Please design the wheel that drives the input of a reducer in a robot's hand. The input is a hollow steel shaft, 64.04 mm in diameter and 22 mm long up to a 72 mm shoulder, with a 6 by 6 by 18 key. The mating pinion has 17 teeth, module 2, 20°, and a 21 mm face that starts level with the shoulder. Its axis is parallel, 67 mm away. The room is round, 175 mm across, and ends 25 mm from the shoulder.

The wheel turns at up to 1,330 rpm in grease and reverses at every move, with up to 94 N m. It must not shift on the shaft. No gear grinder is available after hardening. Requirement: 400 a year.

Centres of 67 mm and 17 teeth leave 50 teeth for the wheel, 104 mm over the tips. It is 20 mm wide, so it stays on the 22 mm seat and inside the pinion's face.

The load at the teeth is 94 / 0.05 = 1.9 kN, reversing, at 7 m/s. I choose 16MnCr5, case-hardened for wear over a tough core. The flanks stay as hobbed and hardened, so I cut the gaps 0.12 mm wider than nominal to leave room for what the quench moves.

The wheel is a plain ring. Over the keyway 12.7 mm of steel remains below the tooth roots, so a separate hub would add nothing. The 64 mm bore is ground after hardening, which brings it back true and gives a 0.04 mm press fit. With the key, that holds the wheel against the reversals.

CAD program (CadQuery, mm):

```python
"""Roll wheel. It turns about z, and its face at z = -145 lies against the shaft's shoulder."""

import math
import cadquery as cq


def polar(r, angle):
    return r * math.cos(math.radians(angle)), r * math.sin(math.radians(angle))


MODULE, BACKLASH = 2, 0.12  # all spur gears
TEETH, START, END, ANGLE = 50, -145, -125, 20
TIP_D = MODULE * (TEETH + 2)
INPUT_D = 64
KEY_WIDTH, KEY_HEIGHT = 6, 6


def teeth_outline():
    """Involute gaps, with a tooth on +x."""
    pitch = MODULE * TEETH / 2
    base, root, top = pitch * math.cos(math.radians(ANGLE)), pitch - 1.25 * MODULE, pitch + MODULE + 0.05
    involute = lambda r: math.tan(math.acos(min(base / r, 1))) - math.acos(min(base / r, 1))
    half = lambda r: math.degrees((math.pi * MODULE / 2 + BACKLASH) / (2 * pitch) - involute(pitch) + involute(r))
    start = max(base, root + 0.3 * MODULE)
    outline = cq.Workplane("XY", origin=(0, 0, START))
    for k in range(TEETH):
        middle = (k + 0.5) * 360 / TEETH
        falling, rising = ([polar(r, middle + side * half(r)) for r in (start, (start + top) / 2, top)] for side in (-1, 1))
        outline = outline.lineTo(*falling[2]) if k else outline.moveTo(*falling[2])
        outline = (
            outline.threePointArc(falling[1], falling[0])
            .lineTo(*polar(root, middle - 0.7 * half(root)))
            .lineTo(*polar(root, middle + 0.7 * half(root)))
            .lineTo(*rising[0])
            .threePointArc(rising[1], rising[2])
        )
    return outline.close()


keyway_top = INPUT_D / 2 + KEY_HEIGHT / 2 - 0.2  # DIN 6885
keyway = cq.Workplane("XY", origin=(0, 0, START)).box(keyway_top, KEY_WIDTH, END - START, centered=(False, True, False))

result = (
    cq.Workplane("XY", origin=(0, 0, START))
    .circle(TIP_D / 2)
    .circle(INPUT_D / 2)
    .extrude(END - START)
    .faces("|Z")
    .edges()
    .chamfer(0.5)
    .intersect(teeth_outline().extrude(END - START))
    .cut(keyway)
)
```
